- Carries the power switch and charging socket of a small robot, in a pod under its deck.
- Datum: the deck's underside, measuring downward.
- The panel slides in before the pod is closed by the deck. The pod's slot is 18.6 wide, 26.6 high and 2.1 thick; rails cover 1.2 at each side.
- Rocker switch: snaps into a cut-out 13.7 x 8.5, rim 15 x 10.5.
- Socket: neck 8 across with two flats 7.3 apart, head 10.2 across in front, nut 10 across flats behind. It must not turn when the charger is plugged in.
- Fingers push with about 3 N. The pod can get warm, up to 50 C.
- 300 a year.

Both fittings have to share a plate 26.4 high, so they sit one above the other: the rocker's centre 8.5 below the deck, with its long side across, and the socket's at 20. That leaves just over 1 mm between rim and head, and 3.5 mm of plate between the two openings. The socket's nut has little room beside the rocker, so it is tightened first, on the bench.

The socket's hole is 8.2 across with flats 7.5 apart, which stop it from turning.

The plate is 18.2 wide and 1.8 thick, so it slides in the slot with 0.3 to 0.4 of play. Two corners are chamfered by 0.5 to lead it in.

It is printed flat and solid in PETG, so the openings come out true and the plate stands the warmth.

The part in CadQuery (millimetres):

```python
"""Switch panel. Its face lies on z = 0 and its edge at the deck on y = 0. The socket's nut is tightened before the rocker goes in."""

import cadquery as cq

PANEL_T, PANEL_W, PANEL_H = 1.8, 18.2, 26.4
ROCKER_Z = 8.5
ROCKER_CUT = (13.7, 8.5)
JACK_Z = 20
JACK_NECK = 8
JACK_FLATS = 7.3
JACK_PLAY = 0.2

panel = (
    cq.Workplane("XY")
    .center(0, PANEL_H / 2)
    .rect(PANEL_W, PANEL_H)
    .extrude(-PANEL_T)
    .faces(">Y")
    .edges("|Z")
    .chamfer(0.5)
)

# two flats keep the socket from turning
jack = (
    cq.Workplane("XY", origin=(0, JACK_Z, 0))
    .circle((JACK_NECK + JACK_PLAY) / 2)
    .extrude(-PANEL_T)
    .intersect(
        cq.Workplane("XY", origin=(0, JACK_Z, 0))
        .rect(PANEL_W, JACK_FLATS + JACK_PLAY)
        .extrude(-PANEL_T)
    )
)
rocker = (
    cq.Workplane("XY", origin=(0, ROCKER_Z, 0))
    .rect(*ROCKER_CUT)
    .extrude(-PANEL_T)
)

result = panel.cut(jack).cut(rocker)
```
